An operator's control box, 210 mm wide and 146 deep, has to be carried in front of a 232 mm wide sheet panel on a washing cart. Take the middle of the box's floor as datum: its M5 screws come down from inside at 62 mm to either side, 40 mm forward and 45 mm back. The panel's face lies 74 mm back at floor level and slants forward below it, to 67 mm back at 28 mm down. Allow for a hand pressing with 200 N on the box's front edge, and for daily hosing. We build 60 carts a year, with one box each.

The hand's 200 N acts about 145 mm from the panel, so the root sees 29 N m. A flat 3 mm plate, 180 mm wide, would dip some 2.6 mm there, which feels loose under a stop button.

I fold the sides down 28 mm to make a channel. The stress at the root is then about 22 MPa. The sides taper towards the free end, where the moment fades.

It is 3 mm 304, laser-cut and folded. The rear ends of the sides are cut to the panel's slant, so the bracket sets the box's angle when it is held up for welding. Four 6.4 mm holes take M5 clinch nuts, because a loose nut would be awkward to hold under the box.

CAD program (FreeCAD, mm):

```python
"""Desk bracket."""

import FreeCAD as App
import Part
from FreeCAD import Vector
from math import cos, pi, sin

RIGHT = Vector(1, 0, 0)
REAR = Vector(0, 1, 0)
UP = Vector(0, 0, 1)

SKIN = 1.5
SHEET = 3
BEND_R = 4
CLINCH_HOLE = 6.4
UPRIGHT_LEAN = 37
UPRIGHTS = App.Placement(Vector(0, 1254, 1032), App.Rotation(RIGHT, -UPRIGHT_LEAN))  # the posts beside the panel: z runs up their front face, y back from it; the panel's face lies SHEET behind
DESK_SIZE, DESK_TILT = (210, 146, 92), 22
DESK = App.Placement(Vector(0, 1082, 1035), App.Rotation(RIGHT, -DESK_TILT)) * App.Placement(Vector(0, DESK_SIZE[1] / 2, 0), App.Rotation())
DESK_SCREWS = [Vector(x, y, SKIN) for x in (-62, 62) for y in (-40, 45)]


half, drop = 90, 28


def to_panel(z):
    depths = [(UPRIGHTS.inverse() * DESK).multVec(Vector(0, y, z)).y - SHEET for y in (0, 1)]
    return depths[0] / (depths[0] - depths[1])


outer = BEND_R + SHEET
web, tip = (-58, to_panel(-outer)), (-10, to_panel(-drop))


def point(x, z):
    """A point of the channel's section, at the front end of the web."""
    return Vector(x, web[0], z)


def bend(side, radius):
    """The arc of a bend, from the flange to the web."""
    x, z = side * (half - outer), -outer
    middle = point(x + side * radius * cos(pi / 4), z + radius * sin(pi / 4))
    return Part.Arc(point(x + side * radius, z), middle, point(x, z + radius)).toShape()


def line(a, b):
    return Part.LineSegment(point(*a), point(*b)).toShape()


# the channel's section: web on top, a flange down each side
flat, inside = half - outer, half - SHEET
section = Part.Wire([
    line((-half, -drop), (-half, -outer)),
    bend(-1, outer),
    line((-flat, 0), (flat, 0)),
    bend(1, outer),
    line((half, -outer), (half, -drop)),
    line((half, -drop), (inside, -drop)),
    line((inside, -drop), (inside, -outer)),
    bend(1, BEND_R),
    line((flat, -SHEET), (-flat, -SHEET)),
    bend(-1, BEND_R),
    line((-inside, -outer), (-inside, -drop)),
    line((-inside, -drop), (-half, -drop)),
])
channel = Part.Face(section).extrude(REAR * (web[1] - web[0]))

# the side view: the flanges taper from the bends to their tips
corners = [(web[0], 1), (web[1], 1), (web[1], -outer), (tip[1], -drop), (tip[0], -drop), (web[0], -outer)]
points = [Vector(-half - 1, y, z) for y, z in corners]
side_view = Part.Face(Part.makePolygon(points + points[:1])).extrude(RIGHT * (2 * half + 2))

part = channel.common(side_view)
part = part.cut([Part.makeCylinder(CLINCH_HOLE / 2, 10, screw, -UP) for screw in DESK_SCREWS])

result = part.removeSplitter()
Part.show(result)
```
